- Back wall of an upright hose duct on a drill slide. It also anchors the moving end of a drag chain, which hangs into the duct from above.
- Datum: the duct's lower end, on its centre line.
- Duct: a sheet U, 250 mm wide and 605 mm long, open toward this part; both ends stay open for hoses.
- Chain bracket: four M6 screws from outside, 87.5 mm either side of the centre line, at heights 422 and 452 mm.
- Support: a 50 mm square post behind, on the centre line, ending at height 273 mm.
- Load: about 10 kg of chain and hoses, with the slide's travel and the hammering of the drills.
- Outdoors; two a rig, 120 a year.

The chain's screws sit 150 mm above the top of the post, so the wall has to carry the load down to it. A loose plate would flap. Welded to the U along both edges it closes a box 250 mm wide, and that box does the carrying.

So I make it a plain rectangle the full size of the duct, 250 x 605 mm, laser-cut with its four 6.6 mm holes and painted after welding. The holes are 0.6 mm over the screws, which allows for a plastic bracket and some weld pull.

It is 4 mm thick: the post is welded to its middle, where thinner sheet would distort and could crack under the hammering, while the lower 273 mm of contact gives that weld enough length. More thickness would only add weight to the slide.

CAD program (build123d, mm):

```python
"""Sleeve plate, drawn lying flat: y is the height above the duct's lower end, and the face at z = 0 closes the duct."""

import math
from build123d import *

SIDES = (-1, 1)
CLEAR = {5: 5.5, 6: 6.6, 8: 9, 10: 11, 12: 13, 16: 17, 20: 21}
DRAG_X = -560
DRAG_Z = 3530
DRAG_PITCH = 67
ARCH_LINKS = 12
RUN_LINKS = 20
SLEEVE_LINKS = 2
DRAG_BEND = 15.25
DRAG_BOW = 0.35
DRAG_LINKS = ARCH_LINKS + RUN_LINKS
DRAG_SCREWS = [(u, s * 87.5) for u in (22, 52) for s in SIDES]
DRAG_BENDS = [DRAG_BEND] * ARCH_LINKS + [DRAG_BOW] * RUN_LINKS
DRAG_HEADINGS = [90 + sum(DRAG_BENDS[:k + 1]) for k in range(DRAG_LINKS)]
DRAG_PINS = [(DRAG_X + DRAG_PITCH * sum(math.cos(math.radians(h)) for h in DRAG_HEADINGS[:k]), DRAG_Z + DRAG_PITCH * sum(math.sin(math.radians(h)) for h in DRAG_HEADINGS[:k])) for k in range(DRAG_LINKS + 1)]
CHANNEL_WIDTH = 250
CHANNEL_LENGTH = 605
COVER_T = 4
SLEEVE_Z = 1512
SLEEVE_BRACKET_Z = DRAG_PINS[-1][1] - SLEEVE_LINKS * DRAG_PITCH


def holes(d, *points):
    with Locations(*points):
        Hole(d / 2)


def block(xs, ys, zs, mode=Mode.ADD, radius=0):
    with BuildPart(mode=Mode.PRIVATE) as body:
        with Locations((sum(xs) / 2, sum(ys) / 2, sum(zs) / 2)):
            Box(*(abs(b - a) for a, b in (xs, ys, zs)))
        if radius:
            fillet(body.edges(), radius)
    add(body.part, mode=mode)


with BuildPart() as plate:
    block((-CHANNEL_WIDTH / 2, CHANNEL_WIDTH / 2), (0, CHANNEL_LENGTH), (0, COVER_T))
    holes(CLEAR[6], *[(v, SLEEVE_BRACKET_Z - u - SLEEVE_Z) for u, v in DRAG_SCREWS])

result = plate.part
```
